Design the side bar of a bench lamp's lower arm. Two identical bars, 11 mm apart, work as a pair.

Positions run along the bar from the shoulder pivot:

- 0 mm: M6 pivot bolt, with a 35 mm steel disc to be fixed to the inner face.
- 50, 169, 288 and 407 mm: hollow rivets 6 mm in diameter, through spacers 10 mm across.
- 457 mm: M5 pivot bolt. A friction washer 21 mm across bears on the inner face, and needs a mean friction radius of at least 6.5 mm.

The shoulder slips at 10.3 N m for the pair, so each bar bends edgewise with up to 5.2 N m. The bolts clamp with 1,100 N at the shoulder and 600 N at the elbow. The bars are handled daily in a dry workshop. Quantity: 4,000 a year.

The bar is a plain slot shape, 19 mm wide with round ends, laser cut from 4 mm S355. At this number that needs no press tool, and all six holes come in the same cut.

Width is set by the elbow. A 19 mm round end backs the washer out to 9.5 mm radius, which gives a mean friction radius of about 6.7 mm. The washer overhangs it by 1 mm.

Strength is ample. At a 6.2 mm rivet hole the section modulus is 232 mm³, so 5.2 N m gives 22 MPa. Even with that moment along its whole length the bar would bend only about 1.1 mm.

Holes are 6.2 mm at the shoulder and rivets and 5.2 mm at the elbow, 0.2 mm over their fasteners. The cut edges must be brushed, because hands run along them.

The part in CadQuery (millimetres):

```python
"""Arm bar."""

import cadquery as cq

ARM_L = 457
BAR_W, BAR_T = 19, 4
SHOULDER_HOLE = 6.2
ELBOW_HOLE = 5.2
RIVET_HOLE = 6.2
RIVET_END = 50
RIVETS = [RIVET_END + i * (ARM_L - 2 * RIVET_END) / 3 for i in range(4)]

result = (
    cq.Workplane("XY")
    .center(ARM_L / 2, 0)
    .slot2D(ARM_L + BAR_W, BAR_W)
    .center(-ARM_L / 2, 0)
    .circle(SHOULDER_HOLE / 2)
    .pushPoints([(ARM_L, 0)])
    .circle(ELBOW_HOLE / 2)
    .pushPoints([(x, 0) for x in RIVETS])
    .circle(RIVET_HOLE / 2)
    .extrude(BAR_T)
)
```
